If the controller fails, the robot's turret swings on until a dog under it tips a steel bar over against a block, and that block has to absorb the swing. It must take 2,880 J in one blow and be fit for use again.

The datum is the block's seat, a flat face that leans back 17° from upright in a slot of the cast-iron base, which will be tapped to suit. The bar is 56 mm wide and thick, and tips about a pivot on its middle line, 130 mm below the middle of the contact. At rest it leans on the block with its face parallel to the seat and 65 mm from it. The slot is 58 mm wide. It is open above and on one side, and its floor lies 56 mm below the middle of the contact. Nothing hard may touch the bar while the block is squeezed. Damp, with traces of oil. Two per robot, one for each direction; 400 a year.

To take the blow and recover, I use solid polyurethane of 95 Shore A. The block is a plain cuboid, so it is sawn from bar and drilled, with no mould.

The seat and bar fix the thickness at 65 mm, and the bar's width gives 56. Height is what I can choose, and 80 mm brings the volume up. I estimate 2,950 J at 60 % squeeze, with a force of 215 kN at the end. That is little more than the 2,880 J asked, so it needs a drop test. The bar tips, so the squeeze is uneven: with 39 mm (60 %) in the middle, it is about 27 mm at the lower edge and 51 mm, or 78 %, at the upper. Polyurethane this hard is usually squeezed by no more than 25 to 30 % in regular work, so its recovery is not yet shown. The test must be made with a tipping bar, and the block must come out of it without cracks and back at its size. Until it has passed, change the block after any blow. The rubber can bulge upward and out of the slot's open side.

One M8 screw holds the block, at the bottom of an 18 mm pocket, 55 mm deep. The screw clamps a 10 mm floor; with a washer its head ends 19.6 mm above the seat. At full squeeze 26 mm of rubber is left in the middle, and 24 mm over the head's upper edge, so the bar never reaches the head.

The model, in FreeCAD:

```python
"""Buffer. A block of polyurethane, drawn with its seat on z = 0 and its height along y; its screw's head lies deeper than the bar ever comes at that place."""

import FreeCAD as App
import Part
from FreeCAD import Vector

CLEAR = {3: 3.4, 4: 4.5, 5: 5.5, 6: 6.6, 8: 9, 10: 11, 12: 13.5, 16: 17.5, 20: 22}
BUFFER, BUFFER_FLOOR = (56, 80, 65), 10  # width, height and thickness; what the screw clamps

buffer = Part.makeBox(*BUFFER, Vector(-BUFFER[0] / 2, -BUFFER[1] / 2, 0))
pocket = Part.makeCylinder(18 / 2, BUFFER[2] - BUFFER_FLOOR + 1, Vector(0, 0, BUFFER_FLOOR))
screw = Part.makeCylinder(CLEAR[8] / 2, BUFFER_FLOOR + 2, Vector(0, 0, -1))

result = buffer.cut(pocket).cut(screw)
Part.show(result)
```
